Four leads run below the steel deck of an ion source and on to the chamber's feedthrough. This part clamps them to the deck, so that a tug from outside doesn't reach the terminals.

The leads are nickel wire in alumina braid, which gives a little. Two filament leads (20 A) and the earth lead are 4 mm across; the anode lead (300 V, 5 A) is 2.8 mm. All pass along X. The filament leads arrive from y = -34 and y = +34 mm, the anode lead from (34, 0), and the earth lead from a lug at (15, -2.1).

Measured from the body's axis, two M3 screws go up through the deck at (-27, ±13) mm. The deck's flat underside is 16.5 mm above the shelf, and the screw heads need room too. Expect vacuum and about 400 °C, with no plastics. Make 150 a year.

At 400 °C in vacuum, beside a 300 V lead, the clamp must not short the leads together where a braid frays. So it is alumina, pressed and fired: a bar 34 x 8 x 7 mm with round ends. It parts the leads from each other, but not from the steel deck, which closes the grooves. A wire bared there touches the deck, and two bared wires are joined through it. The earth lead's lug is screwed to the deck, so such a fault runs to earth, and the supply's fuse or current limit must cut it off.

Four grooves open towards the deck. They open, and the screw holes run, along the pressing axis, so the punches can form them. The filament leads take the outer grooves, nearest the sides they come from, and the earth groove lies in line with its lug. The webs between grooves are all 1.4 mm.

Each groove is 0.2 mm shallower than its lead. The braid is pinched by that much, then the bar meets the deck. From there the screws load the ceramic in compression, which it bears well. Below the deepest groove 3.2 mm remains.

Shrinkage scatter of 1% moves the 26 mm hole pitch by 0.26 mm. Holes of 3.4 mm for M3 allow 0.4 mm.

CAD program (FreeCAD, mm):

```python
"""Lead cleat. The origin is the middle of the face that meets the deck, at x = -27 from the body's axis; z points up."""

import FreeCAD as App
import Part
from FreeCAD import Vector

CLEAR = {3: 3.4, 4: 4.5, 5: 5.5}
CLEAT_W = 8
CLEAT_L = 34
CLEAT_H = 7
CLEAT_PITCH = 26
CLEAT_PINCH = 0.2
CLEAT_GROOVES = ((-7.5, 4), (7.5, 4), (2.7, 2.8), (-2.1, 4))  # place and width: two filament leads, anode, earth


def slot(length, width, height):
    """Upright slot-shaped prism, long along y, centred on the origin in x and y."""
    r = width / 2
    h = length / 2 - r
    edges = [
        Part.LineSegment(Vector(r, -h, 0), Vector(r, h, 0)).toShape(),
        Part.Arc(Vector(r, h, 0), Vector(0, h + r, 0), Vector(-r, h, 0)).toShape(),
        Part.LineSegment(Vector(-r, h, 0), Vector(-r, -h, 0)).toShape(),
        Part.Arc(Vector(-r, -h, 0), Vector(0, -h - r, 0), Vector(r, -h, 0)).toShape(),
    ]
    return Part.Face(Part.Wire(edges)).extrude(Vector(0, 0, height))


cleat = slot(CLEAT_L, CLEAT_W, CLEAT_H).translated(Vector(0, 0, -CLEAT_H))

cutters = []
# grooves run along x, with the slots standing in z
across = App.Rotation(Vector(0, 1, 0), Vector(0, 0, 1), Vector(1, 0, 0))
for y, width in CLEAT_GROOVES:
    groove = slot(2 * width, width, 2 * CLEAT_W)
    groove.Placement = App.Placement(Vector(-CLEAT_W, y, CLEAT_PINCH), across)
    cutters.append(groove)
for y in (-CLEAT_PITCH / 2, CLEAT_PITCH / 2):
    cutters.append(Part.makeCylinder(CLEAR[3] / 2, CLEAT_H + 2, Vector(0, y, -CLEAT_H - 1)))

result = cleat.cut(cutters).removeSplitter()
Part.show(result)
```
